Four uprights join the steel base of a mobile robot to the plate that carries its arm. We need 200 a year.

Datum: centre of the lower end, z up, y toward the nearer equipment tray.
- The plates are 301 mm apart, and the upper one must not rock.
- An M10 bolt enters on the axis at each end, 15 mm deep below and 15.5 mm above.
- A 4 mm dowel at x 9.5, y 9.5 enters 5 mm below, on two uprights also above.
- The tray lies on a flat face at y = 15. M5 screws enter it 9 mm at heights 120 and 244, on two uprights also at 96 and 268.
- A battery bar is held by an M5 screw at height 170, entering 10 mm along x. It comes from the +x side on two uprights and from the −x side on the others.
- Each upright takes 315 N sideways with both ends clamped, moving less than 0.1 mm, and 1000 N lengthwise.
- Dry indoor use.

Stiffness sets the section. A 30 mm square steel bar clamped at both ends moves FL³/12EI = 0.05 mm under 315 N. A 20 mm bar would move five times as far and miss the limit. Stress is low: 315 N × 150 mm / 4500 mm³ is about 11 MPa.

Square S235 bar gives flat faces for the tray and the battery bar straight from stock, so its sides need no machining beyond the threaded holes. Grinding the ends in sets of four makes their 301 mm lengths alike, which keeps the upper plate from rocking.

Both ends have an M10 thread 18 mm deep and a reamed 3.98 mm hole that grips its dowel. The four M5 threads in the tray face are 13 mm deep. The thread for the battery bar runs right through, so one piece serves both hands.

The part in CadQuery (millimetres):

```python
"""Post."""

import cadquery as cq

PRESS = 0.02
CAB_TOP = 444
SKIN = 3
DECK_Z = CAB_TOP - SKIN  # the arm's mounting face
SIDE_SCREW_Z = (216, 388)
PLATE = 25
CASTOR_H = 70
BASE_Z = CASTOR_H + PLATE
POST_PIN = 4
POST_PIN_AT = 9.5
POST_PIN_DEPTH = 5
BASE_TOP = BASE_Z + PLATE
POST_THREAD = 18
CROSS_THREAD = 13
POST = 30
ARM_PLATE_T = 20
POST_TOP = DECK_Z - ARM_PLATE_T
POST_L = POST_TOP - BASE_TOP
BAR_Z = 290
TRAY_SCREW_Z = (240, 364)


def dowel_hole(d, depth):
    """Reamed and blind, with the drill's point; it looks up out of the origin."""
    return (
        cq.Workplane("XZ")
        .polyline([(0, 0), (d / 2, 0), (d / 2, -depth), (0, -depth - 0.3 * d)])
        .close()
        .revolve(360, (0, 0), (0, 1))
    )


POST_TAPS = [(0, z - BASE_TOP) for z in SIDE_SCREW_Z + TRAY_SCREW_Z]
BAR_TAP = (0, BAR_Z - BASE_TOP)

pin_hole = dowel_hole(POST_PIN - PRESS, POST_PIN_DEPTH)
post_taps = (
    cq.Workplane("XZ", origin=(0, POST / 2, 0))
    .pushPoints(POST_TAPS)
    .circle(2.5)
    .extrude(CROSS_THREAD)
)
bar_tap = cq.Workplane("YZ").center(*BAR_TAP).circle(2.5).extrude(POST / 2, both=True)

post = (
    cq.Workplane("XY")
    .box(POST, POST, POST_L, centered=(True, True, False))
    .faces(">Z")
    .workplane()
    .hole(2 * 5, POST_THREAD)
    .faces("<Z")
    .workplane()
    .hole(2 * 5, POST_THREAD)
    .cut(pin_hole.mirror("XY").translate((POST_PIN_AT, POST_PIN_AT, 0)))
    .cut(pin_hole.translate((POST_PIN_AT, POST_PIN_AT, POST_L)))
    .cut(post_taps)
    .cut(bar_tap)
)

result = post
```
